Plate between a servo's motor and its gears; it locates every axis. Datum: underside, middle of the plan.

- Case: pocket 38.5 × 18.2, R1.65, from z 0 to 2.8; clamped by M2 screws at (±17.6, ±7.45).
- x −10.05, below: motor with a 5.5 boss 1 high, two M1.6 threads at y ±6. Its 3.54 pinion reaches z 3.4 and drives a 15.6 wheel centred at x −1.05, z 1.86 to 2.86.
- x −10.05, above: bush 3.52 × 1.8, flange seat at z 6.7. A bell-shaped gear turns round it, 8.2 inside, from z 3.15.
- x −1.05: bush 3.52 × 1.4, flange seat at z 1.5.
- x 10.2, above: bearing bore 6, z 3.2 to 6.7, 440 N.
- x 10.2, below: potentiometer face at z −3.5, 6 × 4 boss, 2.4 key toward −x, M1.6 screws at y ±7; its 3 mm shaft passes up through the bearing.
- 20,000 a year.

All the centre distances depend on this piece, so it is milled from 6061-T6 with the register, post and pin seats cut from one zero. It fits the case pocket with 0.02 play.

Over the motor stands a tower, 7.8 across, inside the bell gear with 0.2 to spare. Its 5.53 bore centres the motor's boss. A window toward +x lets the wheel reach the pinion, and the roof above holds the bush.

The bearing sits on a hollow post, 5.99 outside, with a 3.03 reamed bore that also centres the potentiometer's shaft. At 440 N the post's foot bends with about 45 MPa. Aluminium carries that; nylon would be near its limit. The foot is cut back on one side to clear the wheel.

The floor is 1.5 thick inside a raised rim, and the full 2.8 remains at the corners, where the screws clamp. A collar below, with two bosses, carries the potentiometer.

CAD program (build123d, mm):

```python
"""Gear deck."""

import math
from build123d import *

LENGTH = 40.5
WIDTH = 20.2
UPPER_SEAM_Z = 26
TOP_Z = 40
LEAD_IN = 0.3
WALL = 1
ROOM_L, ROOM_W = LENGTH - 2 * WALL, WIDTH - 2 * WALL
SCREW_X = 17.6
SCREW_Y = 7.45
SCREW_HOLE = 2.2
REGISTER_R, REGISTER_PLAY = ROOM_W / 2 - SCREW_Y, 0.02  # the layers locate on each other's inside
CORNERS = [(i * SCREW_X, j * SCREW_Y) for i in (1, -1) for j in (1, -1)]
OUTPUT_X = 10.2
STAGE_1 = (0.3, 9, 51)
STAGE_3 = (0.4, 9, 36)
STAGE_4 = (0.5, 11, 34)
BUSH_D = 3.5


def centres(stage):
    return stage[0] * (stage[1] + stage[2]) / 2


CENTRE_X = OUTPUT_X - centres(STAGE_4)
REAR_X = CENTRE_X - centres(STAGE_3)
MOTOR_X = CENTRE_X - centres(STAGE_1)
DECK_T, RIM_W, RIM_H, RIM_LEAD_IN, WELL_T, WELL_CUT, WELL_FILLET, WHEEL_ROOM = 2, 1, 0.8, 0.2, 1.5, 3.7, 2.1, 16
DECK_Z = UPPER_SEAM_Z - DECK_T
RIM_Z, WELL_Z = UPPER_SEAM_Z + RIM_H, DECK_Z + WELL_T
TOWER_D, TOWER_BORE, TOWER_OPEN, WINDOW_Z, TOWER_Z = 7.8, 5.53, 0.9, 28.1, 30.7
POST_D, POST_BORE = 7.4, 3.03  # the post's reamed bore centres the potentiometer's shaft under the output
COLLAR_D, POT_BOSS_D, POT_THREAD_L, POT_DRILL_L = 8.4, 3.4, 3.5, 4.4
MOTOR_SCREW_HOLE = 1.8
OUTPUT_Z = 27.2
SHAFT_PLAY = 0.01
LOWER_BEARING = (6, 13, 3.5)
MOTOR_SCREW_Y = 6
POT_Z = 20.5
POT_BUSH_D = 6
POT_BUSH_H = 4
POT_PLAY = 0.1
POT_SCREW_Y = 7
POT_KEY_W = 2.4
POT_KEY_H = 2
ON_BASE = (Align.CENTER, Align.CENTER, Align.MIN)


def level(z, base=0):
    """The plane at height z, in a piece whose origin lies at height base."""
    return Plane.XY.offset(z - base)


def polar(radius, radians):
    return radius * math.cos(radians), radius * math.sin(radians)


def register_outline(grow=0):
    with BuildSketch() as outline:
        RectangleRounded(ROOM_L + 2 * grow, ROOM_W + 2 * grow, REGISTER_R + grow)
    return outline.sketch


def well_outline():
    """The deck's sunk floor, inside its rim and its four corners."""
    with BuildSketch() as outline:
        Rectangle(ROOM_L - 2 * RIM_W, ROOM_W - 2 * RIM_W)
        chamfer(outline.vertices(), WELL_CUT)
        fillet(outline.vertices(), WELL_FILLET)
    return outline.sketch


def mount_outline():
    """The potentiometer's mount: a collar, run out to a boss on each side."""
    lean = math.asin((COLLAR_D - POT_BOSS_D) / 2 / POT_SCREW_Y)
    (x0, y0), (x1, y1) = polar(COLLAR_D / 2, lean), polar(POT_BOSS_D / 2, lean)
    half = [(x1, -POT_SCREW_Y - y1), (x0, -y0), (x0, y0), (x1, POT_SCREW_Y + y1)]
    with BuildSketch() as outline:
        Polygon(*half, *[(-x, -y) for x, y in half], align=None)
        Circle(COLLAR_D / 2)
        with GridLocations(0, 2 * POT_SCREW_Y, 1, 2):
            Circle(POT_BOSS_D / 2)
    return outline.sketch


base = DECK_Z
with BuildPart() as deck:
    extrude(register_outline(-REGISTER_PLAY), amount=RIM_Z - base)
    chamfer(deck.edges().group_by(Axis.Z)[-1], RIM_LEAD_IN)
    chamfer(deck.edges().group_by(Axis.Z)[0], LEAD_IN)
    with BuildSketch(level(WELL_Z, base)):
        add(well_outline())
    extrude(amount=RIM_Z - WELL_Z, mode=Mode.SUBTRACT)
    with Locations((OUTPUT_X, 0, 0)):  # post of the lower bearing
        Cylinder(POST_D / 2, OUTPUT_Z - base, align=ON_BASE)
        Cylinder((LOWER_BEARING[0] - SHAFT_PLAY) / 2, TOWER_Z - base, align=ON_BASE)
    chamfer(deck.edges().sort_by(Axis.Z)[-1], LEAD_IN)
    with Locations((CENTRE_X, 0, WELL_T)):  # its foot is cut back for the first wheel
        Cylinder(WHEEL_ROOM / 2, OUTPUT_Z - WELL_Z, align=ON_BASE, mode=Mode.SUBTRACT)
    with Locations((MOTOR_X, 0, 0)):  # tower of the rear pin; the motor's pinion works inside it, through a window
        Cylinder(TOWER_D / 2, TOWER_Z - base, align=ON_BASE)
        Cylinder(TOWER_BORE / 2, WINDOW_Z - base, align=ON_BASE, mode=Mode.SUBTRACT)
        with Locations((TOWER_OPEN, 0, WELL_T)):
            Box(TOWER_D / 2, TOWER_D, WINDOW_Z - WELL_Z, align=(Align.MIN, Align.CENTER, Align.MIN), mode=Mode.SUBTRACT)
        with GridLocations(0, 2 * MOTOR_SCREW_Y, 1, 2):
            Cylinder(MOTOR_SCREW_HOLE / 2, WELL_T, align=ON_BASE, mode=Mode.SUBTRACT)
    for x, floor, mouth in ((CENTRE_X, DECK_Z, WELL_Z), (REAR_X, WINDOW_Z, TOWER_Z)):  # seats of the bushes
        with Locations((x, 0, mouth - base)):
            CounterSinkHole(BUSH_D / 2, BUSH_D / 2 + RIM_LEAD_IN, mouth - floor, 90)
    with BuildSketch():  # mount of the potentiometer
        with Locations((OUTPUT_X, 0)):
            add(mount_outline())
    extrude(amount=POT_Z - base)
    with Locations((OUTPUT_X, 0, POT_Z - base)):
        Cylinder(POT_BUSH_D / 2 + POT_PLAY, POT_BUSH_H + LEAD_IN, align=ON_BASE, mode=Mode.SUBTRACT)
        Cylinder(POST_BORE / 2, TOP_Z, align=ON_BASE, mode=Mode.SUBTRACT)
        Box(COLLAR_D, POT_KEY_W + POT_PLAY, POT_KEY_H + LEAD_IN, align=(Align.MAX, Align.CENTER, Align.MIN), mode=Mode.SUBTRACT)
        with GridLocations(0, 2 * POT_SCREW_Y, 1, 2):  # M1.6
            Cylinder(0.8, POT_THREAD_L, align=ON_BASE, mode=Mode.SUBTRACT)
            Cylinder(0.625, POT_DRILL_L, align=ON_BASE, mode=Mode.SUBTRACT)
    with Locations((OUTPUT_X, 0, POT_Z + POT_BUSH_H + LEAD_IN - base)):
        Cone(POST_BORE / 2 + LEAD_IN, POST_BORE / 2, LEAD_IN, align=ON_BASE, mode=Mode.SUBTRACT)
    with Locations(*CORNERS):  # the case screws clamp these corners between the top and the middle case
        Cylinder(SCREW_HOLE / 2, RIM_Z - base, align=ON_BASE, mode=Mode.SUBTRACT)

result = deck.part
```
